- Right half of the floor of a litter drum that also turns upside down. A soft pad on it holds litter and cat: 130 N on both halves.
- Datum: drum centre, X right, Y toward the entrance, Z up. Outer skin radius 239 mm at y = 0, 217 at ±158 and 162 at ±196.
- Side shell above: underside at z = -147.6. Its ledge, 1.6 mm thick at x = 0 and 3.3 at x = 180, reaches 7 mm in from the skin. Two catches, 16 mm wide, drop at x = 175.5, y = ±54.
- Left half: meets at x = 0 and laps over to x = 15, with four fixing points at x = 8, y = ±44 and ±132.
- Pad edge: needs a bead with its underside at z = -134.5, 3 mm from the shell's inner face, which lies 2.3 mm inside the skin.
- Gear flange at y = -197, radius 140 mm: a notch in its lower edge, from x = 0.1 to 8.7, up to z = -132 and out to y = -201.2, sets its angle.
- Damp, washed. 30,000 a year.

The floor has to hang from the shell, hold the pad and set the gear's angle. I mould it in ABS, drawn along +X, with a slide at each end and one from above.

The skin is 2.3 mm thick. A groove in its upper edge takes the shell's ledge, and windows with steps let the two catches drop in behind. Inside stands a wall 1.8 mm thick, with the bead near its top for the pad's edge. It needs no outer wall beside it, because the shell provides that face.

Four bosses, 6.4 mm across and 6 mm high, stand along the keel with pilot holes for screws from above. They enter the left half's sockets, which take the pull across the seam. An 8 mm key laps up over the long seam into the gear's notch, with 0.3 mm of play a side. Near x = 0 the conical end walls have no sideways draft, so their insides are cut back there.

CAD program (CadQuery, mm):

```python
"""Right floor."""

from functools import cache
from math import cos, radians, sin, tan
import cadquery as cq

DRUM_R = 239
DRUM_ARCS = ((950, 5), (260, 22), (62, 88))  # the end walls run on as 2 degree cones, for draft
END_Y = 197  # end wall, at the edge of the gear's flange
WALL = 2.3
DRAFT = 0.6
FAR = 260  # beyond the drum
FLOOR_Z, FLOOR_GAP = -148, 0.8  # long seam between sides and floor
KEEL_GAP = 0.8  # between the floor halves
EASE_W = 36  # band by the middle plane where the end walls get extra draft
TAB_W, TAB_TOP, TAB_FOOT, TAB_H = 8, -138.3, -150.5, 3.9  # key that clocks the gear
PILOT = 2.3
BOSS_D = 6.4
SIDE_Z = FLOOR_Z + FLOOR_GAP / 2  # underside of the side shells
LEDGE_T, LEDGE_SLOPE = 1.6, 0.0095  # thickness in the middle plane, and draft
SHELF_T, HOOK_Z, HOOK_PLAY = 1.8, -142, 0.3  # the groove's lower and upper flange
FALL_X = 135  # from here outward the tops of both flanges have draft
CATCH_X, CATCH_Y, CATCH_W = 175.5, 54, 16  # two catches a side keep the ledge in its groove: their barbs' face, place and width
CATCH_L = 9.6
CATCH_T = 1.4
CATCH_BARB = 1.3
UPSTAND_Z, UPSTAND_OUT, UPSTAND_T = -132.5, WALL + 5, 1.8  # wall round the floor that carries the pad's brim
BEAD_Z, BEAD_OUT = -134.5, WALL + 3  # bead on that wall, behind which the pad's edge is pressed
KEEL_X, KEEL_SCREWS, KEEL_BOSS_H = 8, (-132, -44, 44, 132), 6
ENDS = (-1, 1)  # gear, entrance


def polar(r, angle):
    return r * cos(radians(angle)), r * sin(radians(angle))


def profile(radius, arcs, inset):
    """Points (y, r) on a run of tangent arcs, from the crown to the start of the end wall."""
    y, r, start, points = 0, radius - inset, 0, [(0, radius - inset)]
    for size, end in arcs:
        size -= inset
        for slope in [start + (end - start) * k / 6 for k in range(1, 7)]:
            points.append((y + polar(size, slope)[1] - polar(size, start)[1], r + polar(size, slope)[0] - polar(size, start)[0]))
        (y, r), start = points[-1], end
    return points


def end_wall(r, inset=0):
    """How far from the middle the drum's conical end lies at this radius."""
    y, corner = profile(DRUM_R, DRUM_ARCS, inset)[-1]
    return y + (corner - r) / tan(radians(DRUM_ARCS[-1][1]))


def crown(y, inset=0):
    """The barrel's radius this far from the middle."""
    points = profile(DRUM_R, DRUM_ARCS, inset)
    (y0, r0), (y1, r1) = next(pair for pair in zip(points, points[1:]) if pair[1][0] > abs(y))
    return r0 + (r1 - r0) * (abs(y) - y0) / (y1 - y0)


def keel_places(height):
    """The places of the keel's screws, at this height over the floor's inside."""
    return [(KEEL_X, y, height - crown(y, inset=WALL)) for y in KEEL_SCREWS]


@cache
def barrel(inset=0):
    """The drum's solid body, so far inside its skin."""
    points, slope = profile(DRUM_R, DRUM_ARCS, inset), DRUM_ARCS[-1][1]
    tip = points[-1][0] + points[-1][1] / tan(radians(slope))
    along, down = polar(1, slope)
    return (
        cq.Workplane(cq.Plane(origin=(0, 0, 0), xDir=(0, 1, 0), normal=(-1, 0, 0)))
        .spline([(-y, r) for y, r in points[:0:-1]] + points, tangents=[(along, down), (along, -down)], scale=False)
        .lineTo(tip, 0)
        .lineTo(-tip, 0)
        .close()
        .revolve(360, (0, 0, 0), (1, 0, 0))
    )


def peg(d, length, draft=DRAFT):
    """A round boss or core pin that is d across on z = 0 and widens down to -length; a negative draft narrows it."""
    foot = d / 2 + length * tan(radians(draft))
    return (
        cq.Workplane("XZ")
        .polyline([(0, 0), (d / 2, 0), (foot, -length), (0, -length)])
        .close()
        .revolve(360, (0, 0, 0), (0, 1, 0))
    )


def pilot_hole(depth, d=PILOT):
    """The cored hole for a thread-forming screw, down from z = 0, with its lead-in."""
    return peg(d, depth, -DRAFT).union(peg(d + 0.8, 0.5, -45))


def above(side, z, slope=0):
    """All on one side of the drum that lies above the height z, which rises outward by slope."""
    return (
        cq.Workplane("XZ")
        .polyline([(0, z), (side * FAR, z + slope * FAR), (side * FAR, FAR), (0, FAR)])
        .close()
        .extrude(FAR, both=True)
    )


def layer(z0, z1):
    """All between two heights."""
    return cq.Workplane(origin=(0, 0, z0)).box(2 * FAR, 2 * FAR, z1 - z0, centered=(True, True, False))


def ease(side, end, z0, z1, inset):
    """A flat cut into an end wall's inside between two heights: by the middle plane its cone has no draft."""
    sections = []
    for x in (0, EASE_W):
        deeper = (EASE_W - x) * tan(radians(DRAFT)) + 0.05
        corners = [(end * (end_wall(abs(z), inset) + deeper), z) for z in (z0, z1)] + [(end * (END_Y - inset - 5), z) for z in (z1, z0)]
        sections.append(cq.Wire.makePolygon([cq.Vector(side * x, y, z) for y, z in corners], close=True))
    return cq.Solid.makeLoft(sections, True)


def floor_shell(side):
    """What both floor halves share. The side shells close on them from left and right, and so shut them in."""
    rim, shelf = FLOOR_Z - FLOOR_GAP / 2, SIDE_Z - 0.1
    inside = UPSTAND_OUT + UPSTAND_T
    fall = lambda z: above(side, z + FALL_X * LEDGE_SLOPE, -LEDGE_SLOPE)
    floor = (
        cq.Workplane(origin=(side * (FAR + KEEL_GAP) / 2, 0, UPSTAND_Z - FAR))
        .box(FAR, 2 * FAR, FAR, centered=(True, True, False))
        .intersect(barrel())
    )
    # Hollow, under the shelf and inside the upstand
    floor = floor.cut(barrel(WALL).cut(above(side, shelf - SHELF_T, -LEDGE_SLOPE))).cut(barrel(inside))
    for end in ENDS:
        for band in ((shelf - SHELF_T - 1, UPSTAND_Z + 1, inside), (-164, shelf - SHELF_T - 0.4, WALL)):
            floor = floor.cut(ease(side, end, *band))
    # From outside: the seam, room for the side shell, groove for its ledge, and groove for the pad's edge under the bead
    floor = (
        floor.cut(layer(rim, 0).cut(barrel(WALL / 2)))
        .cut(layer(shelf, 0).cut(barrel(WALL + HOOK_PLAY)))
        .cut(layer(shelf, 0).cut(above(side, SIDE_Z + LEDGE_T, LEDGE_SLOPE)).cut(barrel(UPSTAND_OUT)))
        .cut(layer(HOOK_Z, BEAD_Z).cut(barrel(UPSTAND_OUT)))
    )
    for z in (shelf, HOOK_Z):
        floor = floor.cut(fall(z).intersect(layer(-FAR, z)).cut(barrel(UPSTAND_OUT)))
    # Windows for the catches, and the steps behind which their barbs drop
    places = [(0, end * CATCH_Y) for end in ENDS]
    windows = (
        cq.Workplane(origin=(side * CATCH_X, 0, SIDE_Z))
        .pushPoints(places)
        .box(CATCH_L + 1, CATCH_W + 2, 2 * (CATCH_T + CATCH_BARB))
    )
    steps = (
        cq.Workplane(origin=(side * (CATCH_X + 0.1 - CATCH_L / 2), 0, SIDE_Z))
        .pushPoints(places)
        .box(CATCH_L, CATCH_W + 2, 2 * (CATCH_BARB + 0.4))
    )
    floor = floor.cut(fall(shelf).intersect(windows)).cut(steps)
    return floor.cut(layer(BEAD_Z, 0).cut(barrel(BEAD_OUT)))


floor = floor_shell(1)

# Bosses along the keel
for place in keel_places(KEEL_BOSS_H):
    floor = floor.union(peg(BOSS_D, KEEL_BOSS_H + 1.1).translate(place))
    floor = floor.cut(pilot_hole(KEEL_BOSS_H + 0.5).translate(place))

# Key: it laps over the long seam into a notch of the gear's flange
rim, face = FLOOR_Z - FLOOR_GAP / 2, -END_Y - TAB_H
key = (
    cq.Workplane("YZ")
    .workplane(offset=KEEL_GAP / 2)
    .polyline([
        (-END_Y + 1.2, TAB_FOOT),
        (-END_Y + 1.2, rim),
        (-END_Y + 0.1, rim),
        (-END_Y - 0.3, TAB_TOP),
        (face + 0.3, TAB_TOP),
        (face, rim),
        (face + 0.1, TAB_FOOT),
    ])
    .close()
    .extrude(TAB_W)
)

result = floor.union(key)
```
